The lower half of a drone's slide-in battery. 30,000 a year. Datum: middle plane x = 0, y aft, ground z = 0; mm.

- Tunnel: 36.6 wide, 36.0 at its front guides; rails at z 22.75; tail face y 66.
- Keys in its lower corners slope at 45° from x ±16.35, z 22.8 to x ±17.45, z 23.9. Only a pack the right way up may pass.
- Lid joins at z 42.7.
- Contents, loaded from above: two pouch cells 33 x 60 x 8.3, their long edges rounded to radius 2, stacked, centred at y 33.2; socket 14 x 5 at z 37.5, face y -3.5, with a 1 thick flange, 1.15 behind that face and 1.2 wider each side; board 36 x 17 x 1, upright, front face y 67.8, centre z 31.6.
- Reached from behind, at x 0: USB-C at z 26.6 (plug 12.35 x 6.5), button 5 across at z 34, four lights at z 38.4, pitch 3.2.
- Behind the tail: up to 50 wide, to y 80.
- Must not feed a fire.

Lithium cells call for a flame-retardant plastic, and a pack that is handled daily for a tough one: PC-ABS V0, injection moulded. Walls are 0.9 mm, which leaves about 0.3 mm beside the cells.

The outside is mostly a matter of finding the way in. The nose is chamfered at 30°, 1.7 mm at the sides and 1.5 below, so a careless push still enters the guides. The long lower edges carry 1.7 mm chamfers that pass the keys; the square edges of an upturned pack do not.

Behind y 66.3 the case widens to a 46 mm cap that closes the aircraft's tail and ends at y 76. A slide forms its openings: 12.6 x 6.8 mm for the plug, 5.6 for the button and four of 1.2 for the lights.

The contents drop in from above. The board stands in a slot at each side, with two ribs behind the USB-C socket and button to take the push. Grooves hold the socket's flange against the force of plugging in.

The model, in build123d:

```python
"""Battery case."""

import math
from functools import cache
from build123d import *

CUT, CLIP = Mode.SUBTRACT, Mode.INTERSECT
SIDES = (1, -1)
THIN = 1.0
PACK_WALL = 0.9
BLEND = 0.5
DRAFT, SHUT_OFF = 1.0, 3.0                  # openings across which a mould's halves shut on each other have leaning edges
SEAM = 42.7
KEEL = 21.3
BOARD = 1.0
PACK_HALF, PACK_FRONT, PACK_LOW, PACK_TOP, PACK_CAP, PACK_END = 17.9, -3.5, 22.8, 44.5, 66.3, 76.0
NOSE_SIDE, NOSE_LOW, NOSE_HIGH, RAMP = 1.7, 1.5, 0.8, 30    # lead-in chamfers of its nose, and the angle of all lead-ins
PACK_KEY = 1.7
PLUG_Z = 37.5
PLUG_SIZE = (14, 5)
PACK_BOARD_SIZE, PACK_BOARD_Y, PACK_BOARD_Z = (36, 17), 67.8, 31.6
BUTTON_AT = (0, 34.0)
USB_AT = (0, 26.6)
GAUGE_Z = 38.4
GAUGE_PITCH = 3.2


def lean(height, angle=DRAFT):
    return abs(height) * math.tan(math.radians(angle))


def ramp(rise):
    """The length of a lead-in."""
    return rise / math.tan(math.radians(RAMP))


def whole(half):
    """A symmetric line from its half, which starts on or beside the middle plane."""
    return [(-x, v) for x, v in half[::-1] if x] + list(half)


FROM_FRONT = Plane.XZ       # sketch (x, z), normal -y
FROM_SIDE = Plane.YZ        # sketch (y, z), normal +x


def prism(points, start, end, plane=Plane.XY, mode=Mode.ADD):
    """A polygon extruded between two offsets of its plane."""
    with BuildSketch(plane.offset(start)) as outline:
        Polygon(*points, align=None)
    extrude(outline.sketch, amount=end - start, dir=plane.z_dir, mode=mode)


def rib(x0, x1, y0, y1, root, tip, plane=Plane.XY, mode=Mode.ADD, draft=0.6, r=0):
    """A drafted rib, pad or pocket, with its sizes at the tip and corners of radius r."""
    ends = []
    for level, grow in ((root, lean(tip - root, draft)), (tip, 0)):
        with BuildSketch(plane.offset(level)) as end:
            with Locations(((x0 + x1) / 2, (y0 + y1) / 2)):
                size = abs(x1 - x0) + 2 * grow, abs(y1 - y0) + 2 * grow
                RectangleRounded(*size, r + grow) if r else Rectangle(*size)
        ends.append(end.sketch)
    loft(ends, ruled=True, mode=mode)


def inset_line(points, inset):
    """A line that runs anticlockwise, moved inward."""
    ways = [(Vector(b) - Vector(p)).normalized() + (Vector(p) - Vector(a)).normalized() for a, p, b in zip(points, points[1:], points[2:])]
    ways = [w.normalized() for w in [Vector(points[1]) - Vector(points[0]), *ways, Vector(points[-1]) - Vector(points[-2])]]
    return [(x - inset * w.Y, y + inset * w.X) for (x, y), w in zip(points, ways)]


def curved_plan(points, inset, z):
    """A smooth outline, closed by a straight line between its ends."""
    line = inset_line(points, inset)
    steps = [0]
    for a, b in zip(points, points[1:]):
        steps.append(steps[-1] + math.dist(a, b))
    with BuildSketch(Plane.XY.offset(z)) as plan:
        with BuildLine():
            add(Edge.make_spline([Vector(p) for p in line], parameters=steps))
            Line(line[-1], line[0])
        make_face()
    return plan.sketch


CAP_PLAN = [(0, PACK_END), (8, PACK_END - 0.5), (15, PACK_END - 2), (20, PACK_END - 4.4), (22.6, PACK_CAP + 1.6), (23, PACK_CAP - 2)]


@cache
def pack_body(inset, upper, blend=0.0):
    """The battery as a solid, above or below its seam: a box for the cells, and a cap that closes the tail."""
    way, past = (1 if upper else -1), inset
    box_end = PACK_TOP - inset if upper else PACK_LOW + inset
    cap_end = 50 if upper else KEEL + 0.4 + inset
    with BuildPart() as cap:
        loft([curved_plan(whole(CAP_PLAN)[::-1], inset + (z - SEAM) * way * lean(1, 8 if upper else 1), z) for z in (SEAM - way * past, cap_end)], ruled=True)
        prism([(PACK_CAP + inset + (z - SEAM) * way * lean(1, 0.6), z) for z in (10, 60)] + [(50, 60), (50, 10)], -30, 30, FROM_SIDE, CUT)
        if upper:
            with BuildSketch(FROM_FRONT.offset(-PACK_CAP + 2)) as crown:
                with BuildLine():
                    ThreePointArc((-25, 45.6 - inset), (0, 47.2 - inset), (25, 45.6 - inset))
                    Polyline((25, 45.6 - inset), (25, 60), (-25, 60), (-25, 45.6 - inset))
                make_face()
            extrude(amount=16, dir=(0, 1, -0.2), mode=CUT)
        elif blend:
            fillet(cap.faces().sort_by(Axis.Z)[0].edges().sort_by(Axis.Y)[-1], blend)
    ends = []
    for z in (SEAM - way * past, box_end):
        with BuildSketch(Plane.XY.offset(z)) as end:
            Polygon(*whole([(PACK_HALF - NOSE_SIDE, PACK_FRONT), (PACK_HALF, PACK_FRONT + ramp(NOSE_SIDE)), (PACK_HALF, PACK_CAP + 1.6 + inset)]), align=None)
            offset(amount=-inset - (z - SEAM) * way * lean(1, 0.6), kind=Kind.INTERSECTION)
        ends.append(end.sketch)
    with BuildPart() as solid:
        loft(ends, ruled=True)
        rise, face = (NOSE_HIGH, PACK_TOP) if upper else (NOSE_LOW, PACK_LOW)
        edge = face - way * (rise + inset / math.cos(math.radians(RAMP)))
        prism([(PACK_FRONT - ramp(1), edge - way), (PACK_FRONT + ramp(4), edge + 4 * way), (PACK_FRONT - ramp(1), edge + 4 * way)], -30, 30, FROM_SIDE, CUT)
        if not upper:
            corner = PACK_HALF - lean(SEAM - PACK_LOW, 0.6) - PACK_KEY - inset * math.sqrt(2)
            for side in SIDES:
                prism([(side * (corner - 1), PACK_LOW - 1), (side * (corner + 5), PACK_LOW - 1), (side * (corner + 5), PACK_LOW + 5)], -80, 10, FROM_FRONT, CUT)
            if blend:
                fillet(solid.edges().filter_by(lambda edge: edge.center().Z < SEAM and edge.center().Y < PACK_CAP), blend)
        add(cap.part)
    return solid.part


def pack_ports(start=PACK_BOARD_Y + 3.5, end=PACK_END + 2, mode=Mode.ADD):
    """Openings in the cap: button, way of a USB-C plug (overmould 12.35 x 6.5 at most) and four charge lights."""
    with BuildSketch(FROM_FRONT.offset(-start)) as ports:
        with Locations(BUTTON_AT):
            Circle(2.8)
        with Locations(USB_AT):
            RectangleRounded(12.6, 6.8, 2.5)
        with Locations((0, GAUGE_Z)), GridLocations(GAUGE_PITCH, 1, 4, 1):
            Circle(0.6)
    extrude(ports.sketch, amount=start - end, mode=mode)


def socket_notch(mode=Mode.ADD):
    rib(-PLUG_SIZE[0] / 2 - 0.05, PLUG_SIZE[0] / 2 + 0.05, PACK_FRONT - 1, PACK_FRONT + 2, SEAM + 1, PLUG_Z - PLUG_SIZE[1] / 2, mode=mode, draft=SHUT_OFF)


@cache
def make_battery_case():
    low, half, plug = PACK_BOARD_Z - PACK_BOARD_SIZE[1] / 2, PACK_BOARD_SIZE[0] / 2, PLUG_SIZE[0] / 2
    with BuildPart() as fittings:
        for side in SIDES:
            rib(side * (plug + 0.2), side * (plug + 2.3), PACK_FRONT + 0.6, PACK_FRONT + 3.3, PACK_LOW, PLUG_Z + 2.5, draft=0.5)      # cheeks behind the socket's flange
            rib(side * 4.2, side * (4.2 + THIN), PACK_BOARD_Y - 3, PACK_BOARD_Y - 0.15, KEEL, BUTTON_AT[1] + 2, draft=0.5)           # back the board at the USB-C socket and the button
        add(pack_body(PACK_WALL / 2, False), mode=CLIP)
    with BuildPart() as case:
        add(pack_body(0, False))
        add(pack_body(PACK_WALL, False, BLEND), mode=CUT)
        add(fittings.part)
        for side in SIDES:      # the board stands in a slot on each side, and so does the socket's flange
            rib(side * (half - 1), side * (half + 2.2), PACK_CAP + 0.7, PACK_BOARD_Y + BOARD + 1.2, KEEL + 1, SEAM - 3, draft=0.5)
            rib(side * (half - 2), side * (half + 0.05), PACK_BOARD_Y - 0.02, PACK_BOARD_Y + BOARD + 0.02, SEAM, low, mode=CUT, draft=0.5)
            rib(side * (plug - 1), side * (plug + 1.3), PACK_FRONT + THIN + 0.1, PACK_FRONT + THIN + 1.2, SEAM, PLUG_Z - PLUG_SIZE[1] / 2, mode=CUT, draft=0.5)
        pack_ports(mode=CUT)
        socket_notch(CUT)
    return case.part


result = make_battery_case()
```
